Two bearing inner rings must be drawn together on a hollow shaft until their ground faces meet at 320 N of preload, and stay so under 418 N of payload and turning parts, at up to 400 rpm in both directions. Counting downwards from the lower ring's face, which spans diameters 50 to 57.2, the shaft offers an M48 × 1 thread 5.5 mm long, and an encoder hub of 61 mm diameter later closes off its end; a fixed ring with a 61 mm bore surrounds the space from 0.5 to 2 mm down, a housing bore of 67 mm the space below that, and a fixed seal begins at 57.6 mm diameter, 0.4 mm behind the bearing's face. Yearly need: 300, tightened from below before the hub goes on.

There are 5.5 mm of height and 61 mm of width, so the nut is 5 mm thick and 60 mm across. That leaves 0.5 mm to the hub and 0.5 mm all round to the fixed ring.

Below the fixed ring only 3.5 mm lie free between nut and housing, too little for a spanner round the outside. Four blind holes of 3 mm in the lower face, on a 54 mm circle, take a pin spanner instead. They lie midway between thread and rim, with 1.5 mm of steel on each side.

The 320 N only just bring the two rings together. To keep them so, the nut is tightened further, to about 3 kN, which takes some 25 N m at a friction of 0.15. Five turns of an M48 thread carry that with ease, at under 10 MPa of shear. What matters is that the nut presses squarely, since a crooked face would bend the inner ring, so the face that bears is ground.

The nut is turned and threaded from hollow C45 bar and blackened. Thread locker secures it, as there is no room for a second nut.

The model, in build123d:

```python
"""Preload nut. z = 0 is its lower face, with the spanner holes; the upper face, at z = 5, bears on the inner ring."""

import math
from build123d import *

LEAD_IN = 0.5  # chamfer on both edges of the rim
DRILL_POINT = 140
NUT_THREAD = 48  # M48 x 1
NUT_D = 60
NUT_T = 5
NUT_PIN_D = 3  # for a face pin spanner
NUT_PIN_PCD = 54
NUT_PINS = 4
NUT_PIN_DEPTH = 3


def polar(radius, angle):
    return radius * math.cos(math.radians(angle)), radius * math.sin(math.radians(angle))


def circle_of(diameter, count, first=0):
    return [polar(diameter / 2, first + k * 360 / count) for k in range(count)]


NUT_HOLES = circle_of(NUT_PIN_PCD, NUT_PINS)


def half_section(*corners):
    """The face to revolve about z, from corners (diameter, height) or (diameter, height, chamfer)."""
    with BuildSketch() as section:
        Polygon(*[(corner[0] / 2, corner[1]) for corner in corners], align=None)
        for diameter, height, size in (corner for corner in corners if len(corner) == 3):
            chamfer(section.vertices().sort_by_distance((diameter / 2, height, 0))[0], size)
    return Plane.XZ * section.sketch


def point_of(drill):
    return drill / 2 / math.tan(math.radians(DRILL_POINT / 2))


def blind_hole(drill, depth, thread=None, thread_depth=0):
    """What a drill, and then a tap or reamer, takes out below z = 0."""
    mouth = [(thread, 0), (thread, -thread_depth), (drill, -thread_depth)] if thread else [(drill, 0)]
    with BuildPart() as hole:
        revolve(half_section((0, 0), *mouth, (drill, -depth), (0, -depth - point_of(drill))), Axis.Z)
    return hole.part


with BuildPart() as nut:
    revolve(half_section((NUT_THREAD, 0), (NUT_D, 0, LEAD_IN), (NUT_D, NUT_T, LEAD_IN), (NUT_THREAD, NUT_T)), Axis.Z)
    with Locations(*[Location((x, y, 0), (180, 0, 0)) for x, y in NUT_HOLES]):
        add(blind_hole(NUT_PIN_D, NUT_PIN_DEPTH), mode=Mode.SUBTRACT)

result = nut.part
```
